- Job: floor, front wall and rear wall of a tracked robot's hull, welded between two side plates. 40 a year.
- Datum: ground level, midway between the axles; x to the rear, z up.
- Side plates: inner faces at y ±198, top edge at z 300.
- Axles at x ±328, z 126. Their 70 mm housings reach inside. Two gearboxes at the rear fill x 268 to 388, down to z 66.
- Batteries: 31 kg in all, 170 high on a 3 mm mat, around x -130. The tops of their cases stay under z 290.
- Rear posts bear on the rear wall at x 440, with M8 bolts at y ±178, z 208 and 266.
- Four panel units with 30 mm necks pass the rear wall at z 235, y -132, -66, 0 and 110. Two M5 screws hold each, 24 mm to either side of its neck's centre.
- Screws through the floor: M6 for two battery posts at x -200 and -100, y 0; M5 for the main fuse at x 5, y -124 and -76, the contactor at x 15, y ±24, and the track controller at x 82 and 194, y ±53; M4 for two cable fins at x 279 and 301, y -4 and 50.
- Charging gas: at least 8 cm² of opening low in the front wall and as much high up. The deck overhangs that wall to x -476.
- Outdoors, rain. Keep 50 mm off the ground.

Floor and end walls can be one strip, which leaves no weld across the bottom. I cut it from 4 mm 5052, which folds and welds well, and make eight bends at 6 mm inside radius. It is 396 mm wide, to fit between the side plates.

The floor dips only where it must. Under the axles it lies at z 58, so its upper face at 62 clears the gearboxes by 4 mm. Between them it rises to z 105, for more ground clearance. The battery cases then stand from 112 to 282.

Each row of air slots has six, 40 × 4 mm, with 9.4 cm² in all. One row lies at z 150 and the other at z 288, where the deck's overhang shelters it. A 6 mm drain in each dip lets water out. The holes for posts, panel units and floor equipment are cut in the flat blank, so the fitter has nothing to mark out.

The part in CadQuery (millimetres):

```python
"""Belly."""

import cadquery as cq

SIDES = {-1: "left", 1: "right"}
UP = cq.Vector(0, 0, 1)
CLEAR = {4: 4.5, 5: 5.5, 6: 6.6, 8: 9, 10: 11, 12: 12.2, 16: 16.3}
AXLE_X = 328
HULL_FRONT, HULL_REAR, HULL_Y, HULL_TOP, FLOOR_Z, SUMP_Z = -450, 440, 210, 300, 105, 58
SIDE_T = 12
BELLY_T = 4
BEND_R = 6
INSIDE_Y = HULL_Y - SIDE_T
HULL_LINE = [(HULL_FRONT, HULL_TOP), (HULL_FRONT, 126), (-382, SUMP_Z), (-295, SUMP_Z), (-248, FLOOR_Z),
             (215, FLOOR_Z), (262, SUMP_Z), (395, SUMP_Z), (HULL_REAR, 103), (HULL_REAR, HULL_TOP)]
BATTERY_X = -130
BATTERY_POSTS = (-70, 30)
POST_Y = 178
POST_BOLTS = (208, 266)
CONTROLLER_X = 138
CONTROLLER_SCREWS = [(x, y) for x in (-56, 56) for y in (-53, 53)]
FUSE_AT, CONTACTOR_AT, UNIT_SCREWS, ISOLATOR_Z = (5, -100), (15, 0), (-24, 24), 235
VENT_SLOT, VENT_PITCH, VENTS, VENT_ROWS = (40, 4), 50, 6, (150, 288)  # air inlet and outlet for charging, to EN 62485-3
WALL_UNITS = CHARGE_Y, CHARGE_FUSE_Y, ISOLATOR_Y, COIL_FUSE_Y = -132, -66, 0, 110
FIN_X = 290
FIN_Y = (-24, 30)
FIN_SCREWS = [(x, 20) for x in (-11, 11)]


def folded(path, t):
    """Corners of a sheet t thick that lies to the left of path, then those inside and outside its bends."""
    points = [cq.Vector(*p) for p in path]
    ways = [(b - a).normalized() for a, b in zip(points, points[1:])]
    near, far, inside, outside = [], [], [], []
    for p, a, b in zip(points, ways[:1] + ways, ways + ways[-1:]):
        q, turn = p + UP.cross(a + b) * (t / (1 + a.dot(b))), a.cross(b).z
        near.append((p.x, p.y))
        far.append((q.x, q.y))
        if abs(turn) > 1e-9:
            inside.append(far[-1] if turn > 0 else near[-1])
            outside.append(near[-1] if turn > 0 else far[-1])
    return near + far[::-1], inside, outside


def along_y(corners):
    """A test for the edges that run across the hull through corners (x, z)."""
    return lambda e: any(abs(e.Center().x - x) < 0.01 and abs(e.Center().z - z) < 0.01 for x, z in corners)


FIN_PLACES = [(FIN_X + x, y + dy) for y in FIN_Y for x, dy in FIN_SCREWS]
FLOOR_PLACES = [*[(x, y + dy) for x, y in (FUSE_AT, CONTACTOR_AT) for dy in UNIT_SCREWS],
                *[(CONTROLLER_X + x, y) for x, y in CONTROLLER_SCREWS]]
WALL_PLACES = [(y + dy, ISOLATOR_Z) for y in WALL_UNITS for dy in UNIT_SCREWS]
VENT_PLACES = [(VENT_PITCH * (k - (VENTS - 1) / 2), z) for z in VENT_ROWS for k in range(VENTS)]

# undersides of the floor and sumps, inside of the rear wall, outside of the front wall
floor = cq.Workplane("XY", origin=(0, 0, FLOOR_Z))
sump = cq.Workplane("XY", origin=(0, 0, SUMP_Z))
rear = cq.Workplane("YZ", origin=(HULL_REAR - BELLY_T, 0, 0))
front = cq.Workplane("YZ", origin=(HULL_FRONT, 0, 0))

corners, inside, outside = folded(HULL_LINE, BELLY_T)
belly = (
    cq.Workplane("XZ")
    .polyline(corners)
    .close()
    .extrude(INSIDE_Y, both=True)
)
belly = belly.edges("|Y").filter(along_y(inside)).fillet(BEND_R)
belly = belly.edges("|Y").filter(along_y(outside)).fillet(BEND_R + BELLY_T)

belly = (
    belly
    .copyWorkplane(rear)
    .pushPoints([(s * POST_Y, z) for s in SIDES for z in POST_BOLTS])
    .circle(CLEAR[8] / 2)
    .cutBlind(BELLY_T)
    .copyWorkplane(floor)
    .pushPoints([(BATTERY_X + x, 0) for x in BATTERY_POSTS])
    .circle(CLEAR[6] / 2)
    .cutBlind(BELLY_T)
    .copyWorkplane(floor)
    .pushPoints(FLOOR_PLACES)
    .circle(CLEAR[5] / 2)
    .cutBlind(BELLY_T)
    .copyWorkplane(rear)
    .pushPoints(WALL_PLACES)
    .circle(CLEAR[5] / 2)
    .cutBlind(BELLY_T)
    .copyWorkplane(sump)
    .pushPoints(FIN_PLACES)
    .circle(CLEAR[4] / 2)
    .cutBlind(BELLY_T)
    .copyWorkplane(rear)
    .pushPoints([(y, ISOLATOR_Z) for y in WALL_UNITS])
    .circle(32 / 2)
    .cutBlind(BELLY_T)
    .copyWorkplane(sump)
    .pushPoints([(s * AXLE_X, 0) for s in SIDES])
    .circle(6 / 2)
    .cutBlind(BELLY_T)  # drains
    .copyWorkplane(front)  # air enters over the front drain, and the batteries' gas leaves under the deck's overhang
    .pushPoints(VENT_PLACES)
    .slot2D(*VENT_SLOT)
    .cutBlind(BELLY_T)
)

result = belly
```
